Lower half of the fairing round a drone's motor. The motor's axis and the arm's axis cross at the origin; x points outward, z up.

- The upper half meets it at z 0, where the fairing is 80 mm outside and 77 mm inside. The two must find each other without a jig.
- The arm, a 25 mm tube, comes in from -x and ends at x -34. The fairing is fixed to it and carries no thrust.
- Two screw heads, 4.75 mm across, stand out of the tube's underside at x -47, y ±6.25.
- A removable 50 mm cover lies against the underside at z -18, held by M3 screws at y ±19. It carries a motor controller that goes up through the floor; with its plugs this measures 42 × 24 mm. Two 22 × 6 mm slots in the cover, at x ±17.5, let water out.
- Cooling air must pass, and rain must leave.
- Sun and frost; 900 a year.

ASA stands up to sunlight, and 900 a year justify an injection mould. With the split at the arm's axis, the tube's seat is a half-round trough, so the part leaves the mould without side cores. The wall is 1.5 mm, thinning to 0.95 mm at the neck's end. The floor's openings widen upward by 1° a side, except the inserts' holes, which are straight.

A 44 × 26 mm window lets the controller through with 1 mm at each side and end. Beside it stand two bosses, 7.5 mm across, for M3 heat-set inserts; they make the floor 5 mm thick there. Nine 7 mm vents lie on a 29 mm radius, just outside the cover, so it doesn't block them. Rain leaves by them and, from the window, by the cover's slots.

The neck tapers to a 25.2 mm seat that is bonded round the tube from x -58. Two 5.4 mm holes fit over the screw heads and fix the cup's place on the arm.

Four small ribs rise 2 mm above the joint, with 0.1 mm of play, and guide the upper half into line.

The part in build123d (millimetres):

```python
"""Motor cup. The lower half. Window, vents and peg holes widen upward, with the core; the inserts' holes are straight."""

import functools
import math
from build123d import *

TUBE_D = 25
CUP_D, CUP_FOOT, CUP_TOP, CUP_MOUTH = 80, -18, 20, 64
CUP_CORNER, CUP_SIDE_R, CUP_LIP_R, CUP_BLEND = 15, 43, 2.5, 5
CUP_WALL, CUP_BORE, CUP_PEG_HOLE, CUP_PEG_Y, CUP_DRAFT = 1.5, TUBE_D + 0.2, 5.4, 6.3, 1  # the two screw heads under the tube peg the neck
CUP_RIB, CUP_RIB_UP, CUP_RIB_PLAY, CUP_RIB_ANGLES = (1.4, 1.1), 2, 0.1, (30, 120, 240, 330)  # ribs in the lower half stand up and place the upper
CUP_FLARE = [(58, 27.1, 27.1), (54, 27.5, 27.5), (50, 28, 27.9), (46, 29, 28.3), (42, 30.8, 28.7), (38, 34, 29.1), (34.5, 38.5, 29.5), (31, 45, 29.8)]  # from the axis, width, height
CUP_WINDOW, CUP_VENT_D, CUP_VENT_R, CUP_VENT_ANGLES = (44, 26, 6), 7, 29, range(-120, 121, 30)  # underneath
COVER_SCREW_Y = 19
INSERT_D = 4
BOSS_D = 7.5
BOSS_H = 5
MOUNT_SCREW_AT = -47
DOWN = (Align.CENTER, Align.CENTER, Align.MAX)


def polar(r, angle):
    return r * math.cos(math.radians(angle)), r * math.sin(math.radians(angle))


COVER_SCREWS, CUP_VENTS = [(0, COVER_SCREW_Y), (0, -COVER_SCREW_Y)], [polar(CUP_VENT_R, a) for a in CUP_VENT_ANGLES]
ALONG_ARM = Rot(0, 90, 0)  # z along the arm, -x up


@functools.cache
def pod(inset=0):
    """The closed cup with its neck; with the wall as inset, the room inside it."""
    r, top, floor = CUP_D / 2 - inset, CUP_TOP - inset, CUP_FOOT + inset
    lip, flare = (CUP_D / 2 - CUP_SIDE_R + math.sqrt((CUP_SIDE_R - inset) ** 2 - top ** 2), top), CUP_FLARE[2:] if inset else CUP_FLARE
    with BuildPart() as solid:
        with BuildSketch(Plane.XZ):
            with BuildLine():
                Polyline(lip, (0, top), (0, floor), (CUP_D / 2 - CUP_CORNER, floor))
                Spline(*[(CUP_D / 2 - CUP_CORNER + polar(CUP_CORNER - inset, a)[0], polar(-floor, a)[1]) for a in range(-90, 1, 15)], tangents=[(1, 0), (0, 1)])
                TangentArc((r, 0), lip, tangent=(0, 1))
            make_face()
        revolve(axis=Axis.Z)
        fillet(solid.edges().group_by(Axis.Z)[-1], CUP_LIP_R - inset)
        for reach, wide, high in flare:
            with BuildSketch(Plane.YZ.offset(-reach)):
                Ellipse(wide / 2 - inset * math.sqrt(wide / high), high / 2 - inset)
        loft()
        fillet(solid.edges().filter_by(lambda edge: 1 - flare[0][0] < edge.bounding_box().min.X and edge.bounding_box().max.X < -CUP_MOUTH / 2 + inset), CUP_BLEND + inset)
    return solid.part


def cup_rib():
    """It grows out of the lower half's wall, on the x axis."""
    deep, thick = CUP_RIB
    with BuildPart() as rib:
        for reach, amount, taper in ((deep + CUP_WALL, CUP_FOOT, -CUP_DRAFT / 2), (deep, CUP_RIB_UP, 2 * CUP_DRAFT)):
            with BuildSketch():
                with Locations((CUP_D / 2 - CUP_WALL - CUP_RIB_PLAY - deep, 0)):
                    Rectangle(reach, thick, align=(Align.MIN, Align.CENTER))
            extrude(amount=amount, taper=taper)
        add(pod(CUP_WALL / 2), mode=Mode.INTERSECT)
    return rib.part


def cup_half(keep):
    with BuildPart() as half:
        add(pod())
        add(pod(CUP_WALL), mode=Mode.SUBTRACT)
        with Locations(ALONG_ARM * Pos(0, 0, -CUP_MOUTH / 3)):
            Cylinder(CUP_BORE / 2, CUP_D, align=DOWN, mode=Mode.SUBTRACT)
        split(bisect_by=Plane.XY, keep=keep)
    return half.part


with BuildPart() as cup:
    add([cup_half(Keep.BOTTOM), *[Rot(0, 0, a) * cup_rib() for a in CUP_RIB_ANGLES]])
    with BuildSketch(Plane.XY.offset(CUP_FOOT + CUP_WALL / 2)):
        with Locations(*COVER_SCREWS):
            Circle(BOSS_D / 2)
    extrude(amount=BOSS_H - CUP_WALL / 2, taper=CUP_DRAFT)
    fillet(cup.edges().filter_by_position(Axis.Z, CUP_FOOT + CUP_WALL - 0.01, CUP_FOOT + CUP_WALL + 0.01).filter_by(lambda edge: edge.length < 4 * BOSS_D), CUP_WALL / 3)
    with BuildSketch(Plane.XY.offset(CUP_FOOT)):
        RectangleRounded(*CUP_WINDOW)
        with Locations(*CUP_VENTS):
            Circle(CUP_VENT_D / 2)
        with Locations((MOUNT_SCREW_AT, CUP_PEG_Y), (MOUNT_SCREW_AT, -CUP_PEG_Y)):
            Circle(CUP_PEG_HOLE / 2)
    extrude(amount=-CUP_FOOT - CUP_WALL, taper=-CUP_DRAFT, mode=Mode.SUBTRACT)
    with Locations(*[(x, y, CUP_FOOT + BOSS_H) for x, y in COVER_SCREWS]):
        Hole(INSERT_D / 2, BOSS_H)

result = cup.part
```
